- Guides the locking pin of a robot joint's brake. The pin rises 2.5 mm into the path of a rotating four-armed star and stops it.
- Datum: top face of the aluminium plate that holds the guide, in an 8 mm through hole. The same guide serves two joint sizes, whose plates are 6.5 and 5.5 mm thick; nothing may stand out below.
- Pin: 5.96 mm across, 7.5 mm long, its top at 3 mm when down and 5.5 mm when up. A 4 mm coil spring under it needs a floor at −4.7 mm.
- Star: underside at 3.8 mm.
- Load: about 83 N sideways from the star at 32.5 mm radius, plus the blow when it is caught turning.
- The pin must move freely under its spring, which lifts it with about 1.5 N when it is down and only 0.85 N when it is up.
- 18,000 a year.

Raised, the pin reaches down only to 2 mm below the plate's face. A plain hole in the plate would hold it over those 2 mm, in soft aluminium, against repeated blows. A steel cup can stand above the plate as well, so I carry its bore up to 3.2 mm. The raised pin is then guided over 5.2 mm, and the star still passes 0.6 mm above.

The cup is turned in 42CrMo4. Its body is 8.04 mm across for a press fit in the 8 mm hole and 5.5 mm deep, flush with the thinner plate. A 9 mm collar sets the depth when it is pressed in. The bore is turned to 6 mm, 0.04 wider than the pin, and the wall is 1 mm. The press fit squeezes that thin wall and closes the bore by about 0.02 inside the plate, which leaves the pin about 0.02 of play there. It still slides, but with little to spare for tolerances, so a pin must drop in freely once the guide is in its plate.

A 0.8 mm floor carries the spring. Its 2 mm hole lets air in and out, so the pin isn't slowed by a closed chamber.

CAD program (FreeCAD, mm):

```python
"""Brake guide. A steel cup that holds the pin up to just under the star."""

import FreeCAD as App
import Part
from FreeCAD import Vector

TIGHT = 0.04
PIN_D = 6
CUP_D, CUP_DEPTH, CUP_FLOOR, CUP_FLANGE_D, CUP_TOP, CUP_VENT = 8, 5.5, 0.8, 9, 3.2, 2


def brake_guide_section():
    bore, r, flange_r, floor = PIN_D / 2, (CUP_D + TIGHT) / 2, CUP_FLANGE_D / 2, CUP_FLOOR - CUP_DEPTH
    corners = [
        (CUP_VENT / 2, -CUP_DEPTH),
        (r - 0.3, -CUP_DEPTH),
        (r, -CUP_DEPTH + 0.3),
        (r, 0),
        (flange_r, 0),
        (flange_r, CUP_TOP - 0.2),
        (flange_r - 0.2, CUP_TOP),
        (bore + 0.2, CUP_TOP),
        (bore, CUP_TOP - 0.2),
        (bore, floor),
        (CUP_VENT / 2, floor),
    ]
    points = [Vector(x, 0, z) for x, z in corners]
    return Part.Face(Part.makePolygon(points + points[:1]))


cup = brake_guide_section().revolve(Vector(0, 0, 0), Vector(0, 0, 1), 360)

result = cup
Part.show(result)
```
